Users of our sharpener need to check whether a chisel or plane iron is ground to 25 or 30 degrees. Give them a small hand gauge that lives on the machine.

Blades are up to 6 mm thick, and the fresh edge is sharp: it must not be blunted by the check, nor spoil the reading by digging in. The gauge is stored lying on the housing's flat cover, where a rounded rib, 4 mm high and about 31 mm wide at its foot, runs from left to right. It should sit astride the rib without rocking. Free space there is 66 mm left to right, and from 45 mm in front of the rib's middle to 66 mm behind it; over the last 4 mm at the rear it narrows to 54 mm. Some users will prefer to hang it on a nail. Hands will be wet. One with each machine, 4,000 a year.

Two notches of 25 and 30 degrees in one sloping side do the checking: a wrong wedge shows light that widens toward one end of the flank. A right one shows a thin line of light too, since the 250 mm stone grinds the bevel hollow, by 0.2 mm on a 6 mm blade at 25 degrees; such a blade gapes by about 0.8 mm when it is 5 degrees out. They are 16 mm deep, more than the 13.9 mm that a 6 mm blade's wedge needs at 25 degrees. A 4 mm hole at each apex keeps the edge free, so the blade seats on its flanks.

The gauge is injection moulded in orange ABS, easy to spot on a bench. It is 7 mm thick but hollow from below, with 2 mm walls that follow the notches. An arch across the underside, 4.6 mm high and 37 mm wide at the bottom, clears the rib, so the gauge rests on the flat cover on both sides. The outline is 62 x 102 mm, with rounded corners, and a 7 mm hole near one end takes a nail.

The model, in CadQuery:

```python
"""Angle gauge."""

import math
import cadquery as cq

RIB_R = 26
RIB_H = 4
GAUGE_H, GAUGE_WALL, GAUGE_EYE = 7, 2, (14, 55)
NOTCH_DEPTH, NOTCH_RELIEF = 16, 4


def tan(degrees):
    return math.tan(math.radians(degrees))


def gauge_outline():
    a, b = cq.Vector(-31, -4, 0), cq.Vector(2, 64, 0)
    along = (b - a).normalized()
    outline = (
        cq.Sketch()
        .polygon([(-31, -38), (31, -38), (24, 64), (b.x, b.y), (a.x, a.y), (-31, -38)])
        .vertices()
        .fillet(4)
        .reset()
    )
    outward = math.degrees(math.atan2(along.y, along.x)) + 90
    for reach, bevel in ((28, 25), (45, 30)):  # notches that check a bevel
        half = (NOTCH_DEPTH + 4) * tan(bevel / 2)
        mouth = cq.Location(a + along * reach, cq.Vector(0, 0, 1), outward)
        # the edge stands free in this hole, so the blade seats on the flanks
        relief = mouth * cq.Location(cq.Vector(1 - NOTCH_DEPTH, 0, 0))
        outline = (
            outline.push([mouth])
            .polygon([(4, half), (-NOTCH_DEPTH, 0), (4, -half), (4, half)], mode="s")
            .reset()
            .push([relief])
            .circle(NOTCH_RELIEF / 2, mode="s")
            .reset()
        )
    return cq.Workplane("XY").add(outline.wires().val()).toPending()


def gauge_arch():
    """The gauge sits astride the cover's rib."""
    return (
        cq.Workplane("YZ", origin=(0, 0, RIB_H + 0.6 - 1.5 * RIB_R))
        .circle(1.5 * RIB_R)
        .extrude(100, both=True)
    )


cavity = gauge_outline().offset2D(-GAUGE_WALL).extrude(GAUGE_H - GAUGE_WALL, taper=1)

result = (
    gauge_outline()
    .extrude(GAUGE_H, taper=1)
    .cut(cavity)
    .faces(">Z")
    .edges()
    .fillet(0.6)
    .cut(gauge_arch())
    .moveTo(*GAUGE_EYE)
    .circle(3.5)
    .cutBlind(GAUGE_H)
)
```
